When a crane's claw lands, its cord goes slack and the winch must stop. This part carries a pulley that rides on the cord, and works a microswitch. 500 a year.

Datum: the pivot, at the part's back face, with the cord taut; x right, z up.

- Pivot: a fixed 5.9 mm journal, 3.8 mm long, of which a washer takes 1.6 mm.
- Pulley, 19 mm across, on an M3 screw at (32, -10), in front; the cord runs in it 6.4 mm in front of the datum. A 3 mm pin beside its rim, at (35.9, -20.8), keeps the cord in.
- A spring pulls up with 3.7 N on a 2.5 mm pin at (-35, -10).
- Switch button at z = 20, pressed toward -x; its face is then at x = -10 and its middle 3.5 mm in front of the datum.
- Swing 14°, between 5 mm stop pins at (23.5, 1.6) and (7.5, 11.5).
- Pulley load: 25 N in play, 220 N if the winch stalls.

All the points but one lie in a plane, so this is a flat lever of 2 mm S355MC, laser cut and zinc plated. The exception is the switch: its button's middle lies in front of the sheet. A 12 mm wide tab therefore rises from the pivot and folds forward at z = 21, and the fold's edge presses the button.

The arms are 12 mm wide. At stall the upper stop pin bears 22 mm from the pivot and the pulley pulls 11.5 mm further out: 220 × 11.5 / 48 mm³ = 53 MPa. The cord runs 5.4 mm in front of the sheet's middle, so it also twists the arm: 220 × 5.4 / 14.4 mm³ = 83 MPa of shear. DC01 may yield at 140 MPa, which is 81 MPa in shear, so a stall could leave a lever of it twisted. S355MC stands 205 MPa in shear. It is hot rolled and can come 0.2 mm too thick, which is all the play that the journal leaves, so the sheet is measured before it is cut and may be 2.1 mm at most. The tab's other edge meets the second stop when the lever has fallen.

An 8 mm wide finger holds the cord pin, so it swings with the pulley. The holes for both pins are 0.02 mm under size for a press fit, and the 6 mm pivot hole runs on the journal. A laser can't hold such fits, and zinc narrows the holes, so all three are cut 0.3 mm small and reamed to size after plating. The model has them at their reamed sizes.

The model, in build123d:

```python
"""Slack lever. The taut cord holds it up, with its tab on the down switch; when the claw lands, it falls and lets the switch go."""

import math
from build123d import *

gauge = 2   # S355MC, 2.1 at most
tight = 0.02
shaft_d = 6
bush_bore = 3.2
pulley_d = 19
lever_pulley_at = (20, -62)
lever_at = (-12, -52)
cord_pin_d = 3
cord_pin_gap = 0.5
lever_tail, lever_tab, lever_w = (-35, -10), (-10, 2, 21, 9), 12   # from the pivot; the tab's edges, height and reach
pin_d = 2.5
AXES = {"x": Vector(1, 0, 0), "y": Vector(0, 1, 0), "z": Vector(0, 0, 1)}


def across(axis, at):
    """The sketch plane across an axis: (y, z) across x, (x, z) across y, (x, y) across z."""
    return {"x": Plane.YZ.offset(at), "y": Plane.XZ.offset(-at), "z": Plane.XY.offset(at)}[axis]


def polar(r, angle, about=(0, 0)):
    return about[0] + r * math.cos(math.radians(angle)), about[1] + r * math.sin(math.radians(angle))


def bosses(axis, start, end, d, points=((0, 0),), mode=Mode.ADD):
    with BuildSketch(across(axis, start)) as circles:
        with Locations(*points):
            Circle(d / 2)
    extrude(circles.sketch, amount=end - start, dir=AXES[axis], mode=mode)


def holes(axis, start, end, d, points=((0, 0),)):
    bosses(axis, start, end, d, points, Mode.SUBTRACT)


def fold(axis, start, end, points, t, radii=None):
    """Sheet that runs along an axis. Its section lies to the left of the points; bends have an inside radius of t, or of radii."""
    path = [Vector(*p) for p in points]
    ways = [(b - a).normalized() for a, b in zip(path, path[1:])]
    left = [Vector(-w.Y, w.X) for w in ways]
    other = [p + (a + b) * (t / (1 + a.dot(b))) for p, a, b in zip(path, left[:1] + left, left + left[-1:])]
    with BuildSketch(across(axis, start)) as section:
        Polygon(*other[::-1], *path, align=None)
        for k, r in enumerate(radii or [t] * (len(path) - 2), 1):
            outer, inner = (path[k], other[k]) if ways[k - 1].cross(ways[k]).Z > 0 else (other[k], path[k])
            fillet(section.vertices().sort_by_distance(inner)[0], r)
            fillet(section.vertices().sort_by_distance(outer)[0], r + t)
    extrude(section.sketch, amount=end - start, dir=AXES[axis])


lever_arm = (lever_pulley_at[0] - lever_at[0], lever_pulley_at[1] - lever_at[1])
cord_pin_r = (pulley_d + cord_pin_d) / 2 + cord_pin_gap
lever_cord_pin = polar(cord_pin_r, -70, lever_arm)

left, right, top, reach = lever_tab
with BuildPart() as lever:
    with BuildSketch(Plane.XZ):
        for start, end, w in (((0, 0), lever_tail, lever_w), ((0, 0), lever_arm, lever_w), (lever_arm, lever_cord_pin, 8)):
            SlotCenterPoint((Vector(start) + Vector(end)) / 2, end, w)
    extrude(amount=gauge)
    fold("x", left, right, [(0, -3), (0, top), (-gauge - reach, top)], gauge)
    # The holes for the pivot and the two pins are cut 0.3 smaller, and reamed to these sizes after plating.
    holes("y", -gauge, 0, shaft_d)
    holes("y", -gauge, 0, bush_bore, [lever_arm])
    holes("y", -gauge, 0, pin_d - tight, [lever_tail])
    holes("y", -gauge, 0, cord_pin_d - tight, [lever_cord_pin])

result = lever.part
```
